The open-topped lower hull of a ship-based drone is a 3 mm plastic shell, and its right-hand rim needs a light stiffener between two plywood frames that stand 152 mm apart. From the front frame to the rear one the rim rises 21 mm on a gentle curve, and half the shell's inside width grows from about 247 to 253 mm; a rubber hatch seal covers the top 8 mm inside the rim, and cables and switches leave free 32 mm inboard of the shell and 45 mm below the rim. A landing on the nose wheels presses about 2.1 kN along the rim, in damp salt air from -15 to +40 C, and 24 are needed a year.

The rim must stay straight under 2.1 kN, yet the piece has to follow a side that curves in two directions. At 24 a year I print it in PA12: no tool is needed, and the outer wall copies the shell with an even 0.1 mm glue line.

A closed box resists buckling best for its mass. It is 26 mm wide at its foot and 28 deep, with 3 mm walls. The section of about 290 mm² sees 2,100 / 290 = 7 MPa. On its own, with pinned ends, it would buckle at π² x 1,700 x 26,300 / 152² = 19 kN, so it steadies the shell with plenty in hand.

Its top lies 10 mm below the rim, which clears the seal by about 2 mm. Both ends stay open, so the powder runs out, and they are bonded to the frames with 0.1 mm of glue. The inboard wall is plain.

The model, in CadQuery:

```python
"""Right front longeron, drawn in the drone's axes (X aft from the nose, Y to starboard, Z up from the deck), then turned 35 degrees about Y, rear end up, as it lies in the printer."""

import math
import cadquery as cq

BOND = 0.1  # glue line
DRAFT = math.tan(math.radians(2))
HULL = (
    (0, 426, 432, 438, 6, 0, 2.2, 70, 80),
    (25, 406, 433, 477, 46, 0, 2.3, 70, 80),
    (60, 389, 435, 506, 88, 0, 2.5, 70, 80),
    (130, 371, 439, 536, 146, 0, 2.8, 70, 80),
    (250, 357, 446, 560, 198, 0, 3.2, 70, 80),
    (400, 351, 455, 579, 227, 0, 3.5, 70, 80),
    (600, 349, 468, 604, 244, 0, 3.8, 70, 80),
    (800, 348, 482, 627, 250, 0, 4.0, 70, 80),
    (950, 347, 499, 641, 253, 0, 4.1, 70, 80),
    (1100, 345, 534, 655, 267, 11, 4.2, 66, 80),
    (1200, 344, 567, 670, 287, 31, 4.3, 58, 85),
    (1300, 343, 589, 688, 303, 52, 4.4, 50, 100),
    (1450, 342, 595, 710, 308, 88, 4.5, 44, 120),
    (1600, 342, 595, 712, 303, 84, 4.5, 42, 120),
    (1750, 346, 595, 704, 296, 70, 4.4, 42, 90),
    (1870, 359, 595, 695, 285, 62, 4.3, 44, 70),
    (1955, 379, 595, 686, 267, 42, 4.1, 46, 65),
    (2000, 392, 595, 681, 254, 34, 4.0, 48, 65),
)
CROWN_FULLNESS = 2.2
TUB_WALL = 3.0
HATCH_X = 1000
TAIL_X = 1955
FRAMES = {
    "nose": (225, 18, [(0, 500, 180, 44, 20), (0, 398, 200, 36, 16)]),
    "turret": (425, 12, [(0, 452, 300, 170, 60)]),
    "gear": (630, 18, [(-135, 462, 130, 110, 30), (135, 462, 130, 110, 30), (0, 545, 100, 60, 25)]),
    "bay": (830, 12, [(0, 497, 380, 190, 70)]),
    "tank": (HATCH_X, 24, [(0, 512, 350, 190, 60)]),
    "wing": (1400, 12, [(0, 570, 400, 190, 60)]),
    "spar": (1610, 12, [(0, 570, 300, 190, 50)]),
    "fire": (TAIL_X - 6, 12, []),
}
LONGERONS = {"front": ("bay", "tank"), "rear": ("tank", "wing")}  # bonded under the tub's rim, from frame to frame
LONGERON, LONGERON_DROP, LONGERON_REACH, LONGERON_LEAN = (26, 28, 3), 10, 330, 35  # width, depth, wall; how far its top lies below the rim; the hull's greatest half width at its top, which only the rear longerons reach; its lean in the printer


def steps(first, last, count):
    return [first + (last - first) * k / count for k in range(count + 1)]


def handed(part, side):
    """The starboard piece (side 1), or its mirror image."""
    return part if side > 0 else part.mirror("XZ")


def eased(rows, x):
    """The row at x, on smooth curves that pass through the rows and never overshoot them."""
    k = min(max(sum(r[0] <= x for r in rows) - 1, 0), len(rows) - 2)
    step = rows[k + 1][0] - rows[k][0]
    t = (x - rows[k][0]) / step

    def slope(j, i):
        near = rows[max(j - 1, 0):j + 2]
        rates = [(b[i] - a[i]) / (b[0] - a[0]) for a, b in zip(near, near[1:])]
        p, q = rates[0], rates[-1]
        return 2 * p * q / (p + q) if p * q > 0 else 0

    return [(1 + 2 * t) * (1 - t) ** 2 * rows[k][i] + t * t * (3 - 2 * t) * rows[k + 1][i]
            + step * t * (1 - t) * ((1 - t) * slope(k, i) - t * slope(k + 1, i)) for i in range(1, len(rows[0]))]


def crossing(inside, a, b):
    """Where the test stops holding, between a (it holds) and b."""
    for _ in range(40):
        a, b = ((a + b) / 2, b) if inside((a + b) / 2) else (a, (a + b) / 2)
    return a


def curve(points):
    return cq.Edge.makeSpline(points, parameters=list(range(len(points))))


def hull_width(x, z, rows=HULL):
    """Half the fuselage's width at x and z."""
    keel, mid, crown, half, flare, fullness, below, above = eased(rows, x)
    depth, power, reach = (mid - keel, fullness, below) if z < mid else (crown - mid, CROWN_FULLNESS, above)
    d = min(abs(z - mid), depth)
    return (1 - (d / depth) ** power) ** (1 / power) * (half + flare * math.exp(-(d / reach) ** 2) - DRAFT * d)


def inner_width(x, z, wall):
    """Half the width of the room inside a wall, and the slope of the side there."""
    slope_x, slope_z = (hull_width(x + 1, z) - hull_width(x - 1, z)) / 2, (hull_width(x, z + 0.2) - hull_width(x, z - 0.2)) / 0.4
    return hull_width(x, z) - wall * math.hypot(1, slope_x, slope_z), slope_z


def frame_faces(frame):
    x, thickness, _ = FRAMES[frame]
    return x - thickness / 2, x + thickness / 2


def make_longeron(bay, side):
    """A closed section that follows the tub's side, and keeps its rim straight"""
    (fore, aft), (width, depth, wall) = LONGERONS[bay], LONGERON

    def section(x, inset):
        mid = eased(HULL, x)[1]
        top = crossing(lambda z: hull_width(x, z) < LONGERON_REACH, mid - 100, mid - LONGERON_DROP)
        outer = [cq.Vector(x, inner_width(x, z, TUB_WALL + BOND + inset)[0], z) for z in steps(top - depth + inset, top - inset, 4)]
        y = inner_width(x, top - depth, TUB_WALL)[0] - width + inset
        inboard = cq.Wire.makePolygon([outer[-1], cq.Vector(x, y, outer[-1].z), cq.Vector(x, y, outer[0].z), outer[0]])
        return cq.Wire.assembleEdges([curve(outer), *inboard.Edges()])

    first, last = frame_faces(fore)[1] + BOND, frame_faces(aft)[0] - BOND

    def loft(inset):
        sections = [section(x, inset) for x in steps(first, last, round((last - first) / 12))]
        return cq.Workplane(obj=cq.Solid.makeLoft(sections, True))

    longeron = loft(0).cut(loft(wall))
    # they lie aslant in the printer
    return handed(longeron.rotate((0, 0, 0), (0, 1, 0), -LONGERON_LEAN), side)


result = make_longeron("front", 1)
```
